In a crawler that carries a water pump, this piece closes the front of the suction box under the pump's oil motor; it passes about 100 m³/h of dirty water and keeps out rubbish and hands (ISO 13857), with the blades 230 mm behind it. Measured forward from the front face of an upright plate and up from the floor, it starts at that face 119 mm up and ends at a second plate 119.5 mm forward, below a window whose lower edge is 68 mm up; at the sides it meets two 9.5 mm rails with inner faces 252.9 mm apart. It clears a 160 mm round flange (0 to 10.5 mm forward) and a motor flange (to 23.5 mm forward, 67.5 mm down to a foot 26 mm wide), both on an axis 170 mm up, with their screw heads (two M6 on the round flange, 51.6 mm below the axis and as far to each side, to 16.5 mm forward; one M10 on the foot, 54.5 mm below the axis, to 33.5 mm forward), and bears 1 m of water pressure when clogged; 100 are needed a year.

With the blades 230 mm away, ISO 13857 allows square openings of up to 40 mm. I use 23 mm with 3 mm corner radii, to hold back more of the rubbish. Thirty-one of them fit, which opens 16,200 mm²; 100 m³/h then passes at 1.7 m/s.

The piece is flat 7.94 mm S235, laser-cut, as every feature is a through-cut. It slopes down at 27 degrees and is 130 mm long. A tenon 30 mm wide on each side enters the rail and sets the slope for welding.

The webs between holes are 4 mm. Clogged, one web carries a strip 27 mm wide over 253 mm: 265 N/m gives 2.1 N m on a section of 4 × 7.94 mm, or 50 MPa. The steel yields at 235.

The stepped notch in the upper edge follows the flanges and their screw heads: 144 mm wide at the edge, 124 mm at 20 mm depth, then a narrower step to 40 mm for the motor flange's foot and its screw. The M6 heads reach 17 mm down the plate and the M10 head 35 mm, so neither step can be much shallower.

The model, in CadQuery:

```python
"""Intake screen, drawn flat: y = 0 is its edge on the upright plate (the pump plate), Y points forward down the slope to the second plate (the cross plate), and z = 0 is the underside.

CROSS_X, CASING_FRONT and the first value of SCREEN_AT count forward from a line 3.5 mm behind the upright plate's front face."""

import math
import cadquery as cq

PLATE_8 = 7.94
PLATE_10 = 9.53
RAIL_Y = 136  # outer face
RAIL_IN = RAIL_Y - PLATE_10
CROSS_X = 123
CASING_FRONT = -6
PUMP_PLATE_Z = (118, 212)
MESH, MESH_COLUMNS, MESH_WEB, MESH_R = 23, 9, 4, 3  # 30 across the corners, and the blades pass a ball of 38; 120 or more from the blades, as ISO 13857 asks
SCREEN_AT, SCREEN_SLOPE, SCREEN_ROWS, SCREEN_TENON = (CASING_FRONT + PLATE_10, PUMP_PLATE_Z[0] + 1), 27, 4, (65, 95)  # it falls from the pump plate to the cross plate, under the motor
SCREEN_NOTCH = [(72, 0), (62, 20), (26, 20), (20, 40)]  # half outline round the flanges of adapter and motor


def sin(angle):
    return math.sin(math.radians(angle))


def cos(angle):
    return math.cos(math.radians(angle))


def symmetric(*half):
    """An outline from its half at u > 0."""
    return [*half, *[(-u, v) for u, v in half[::-1]]]


def mesh(hole, columns, rows, end):
    """The middles of square holes, in rows that go back from y = end."""
    pitch = hole + MESH_WEB
    return [((k - (columns - 1) / 2) * pitch, end - hole / 2 - row * pitch) for k in range(columns) for row in range(rows)]


def mesh_holes(hole, middles):
    """The rooms of those holes."""
    return cq.Workplane("XY").pushPoints(middles).rect(hole, hole).extrude(PLATE_8).edges("|Z").fillet(MESH_R)


length = (CROSS_X - SCREEN_AT[0] - PLATE_8 * sin(SCREEN_SLOPE)) / cos(SCREEN_SLOPE)
holes = [(u, v) for u, v in mesh(MESH, MESH_COLUMNS, SCREEN_ROWS, length - 6) if abs(u) > SCREEN_NOTCH[0][0] or v > SCREEN_NOTCH[-1][1]]

tenons = (
    cq.Workplane("XY", origin=(0, SCREEN_TENON[0], 0))
    .box(2 * RAIL_Y, SCREEN_TENON[1] - SCREEN_TENON[0], PLATE_8, centered=(True, False, False))
)
notch = (
    cq.Workplane("XY")
    .polyline(symmetric(*SCREEN_NOTCH)).close()
    .extrude(PLATE_8)
    .edges("|Z and (not <Y)").fillet(MESH_R)
)
screen = (
    cq.Workplane("XY")
    .box(2 * RAIL_IN, length, PLATE_8, centered=(True, False, False))
    .union(tenons)
    .cut(notch)
    .cut(mesh_holes(MESH, holes))
)

result = screen
```
